A rack power strip needs a bracket at each end that closes its body and bolts it to the rack post.

Sizes are from the strip's centre and its front face:
- The body's end face is 217 mm out, 43.5 high and 46 deep, with R1.2 rear corners. It offers two bores for 3.5 mm screws, 22.5 deep and 17.8 above and below centre.
- The rack has M6 fixings 232.55 out, at mid-height and 15.875 above and below. The panel ends 241.3 out and may be 43.65 high.
- Behind the panel, nothing may lie further out than 225, including screw heads 2.9 high.
- A plug's pull puts up to 45 N forward on one bracket.
- The cabinet is dry and indoors.
- The body is earthed aluminium with 230 V leads inside. The bracket can be touched, so its two screws must earth it to the body.
- Two per strip, 60,000 a year; one piece for both ends is preferred.

A flat flange for the rack and a flat leg for the body make an L, so one bend in 1.5 mm DC01 steel does it. I stamp it in a progressive die, tumble it and powder coat it. It is symmetrical about mid-height, so the same piece turns over for the other end.

Coated all over, the bracket would have no sure path to earth, because the coat would lie under the screw heads. So I mask a circle of 7.5 mm round each screw hole on the leg's outer face from the powder, with flanged silicone plugs, and the 6.6 mm heads bear on bare steel. The screws form their threads in the body's aluminium, which completes the path. The circles just fit, 0.2 mm inside the leg's edges. The thin bare ring that shows round each head is acceptable in a dry cabinet.

The leg covers the whole 43.5 × 46 end, with two 3.8 holes for the screws. Its outer face is 218.5 out, and the heads reach 221.4, inside the 225 limit.

The pull acts 15 mm from the leg's middle: 45 × 15 / (35.9 × 1.5²/6) = 50 MPa at the leg's holes, which mild steel carries easily.

The three slots are 14.5 × 7, so M6 screws have sideways freedom for posts that are slightly off. They start 3.75 mm beyond the bend, which keeps them from distorting, and leave 3 mm to the outer edge. The bend's inner radius equals the sheet thickness.

The part in OpenSCAD (millimetres):

```openscad
// Ear. x runs outward from the body's end face, 217 from the strip's centre; y runs back from the front face; z runs up from mid-height.

$fn = 96;

LENGTH = 434;
DEPTH = 46;
HEIGHT = 43.5;
BACK_R = 1.2;
PORT_Y = 22.5;
PORT_Z = 17.8;
PANEL = 482.6;
EAR_T = 1.5;
EAR_BEND = 1.5;
EAR_R = 3;
SLOT_X = 231;
SLOT_PITCH = 15.875;
SLOT_L = 14.5;
SLOT_W = 7;
EAR_HOLE = 3.8; // on the leg's outer face, a circle of 7.5 round each is masked from the powder, for earth
EAR_W = (PANEL - LENGTH) / 2;

eps = 0.01;

// points of a quarter arc about the centre of the bend
function bend_arc(r, from, to) = [
    for (i = [0 : $fn / 4])
        let (a = from + (to - from) * i / ($fn / 4))
        [EAR_T + EAR_BEND + r * cos(a), EAR_T + EAR_BEND + r * sin(a)]
];

module profile() {
    polygon(concat(
        // bend
        bend_arc(EAR_BEND + EAR_T, 180, 270),
        [[EAR_W, 0], [EAR_W, EAR_T]],
        bend_arc(EAR_BEND, 270, 180),
        [[EAR_T, DEPTH], [0, DEPTH]]
    ));
}

// plate outline, with its two far corners rounded
module outline(length, r) {
    hull() {
        translate([-eps, -HEIGHT / 2])
            square([eps, HEIGHT]);
        for (side = [-1, 1])
            translate([length - r, side * (HEIGHT / 2 - r)])
                circle(r);
    }
}

module ear() {
    intersection() {
        translate([0, 0, -HEIGHT / 2 - eps])
            linear_extrude(HEIGHT + 2 * eps)
                profile();

        // corners
        translate([0, DEPTH + eps, 0])
            rotate([90, 0, 0])
                linear_extrude(DEPTH + 2 * eps)
                    outline(EAR_W, EAR_R);
        translate([-eps, 0, 0])
            rotate([90, 0, 90])
                linear_extrude(EAR_W + 2 * eps)
                    outline(DEPTH, BACK_R);
    }
}

module slots() {
    for (i = [-1 : 1])
        translate([SLOT_X - LENGTH / 2, EAR_T + eps, i * SLOT_PITCH])
            rotate([90, 0, 0])
                linear_extrude(EAR_T + 2 * eps)
                    hull()
                        for (side = [-1, 1])
                            translate([side * (SLOT_L - SLOT_W) / 2, 0])
                                circle(d = SLOT_W);
}

module holes() {
    for (z = [PORT_Z, -PORT_Z])
        translate([-eps, PORT_Y, z])
            rotate([0, 90, 0])
                cylinder(d = EAR_HOLE, h = EAR_T + 2 * eps);
}

difference() {
    ear();
    slots();
    holes();
}
```
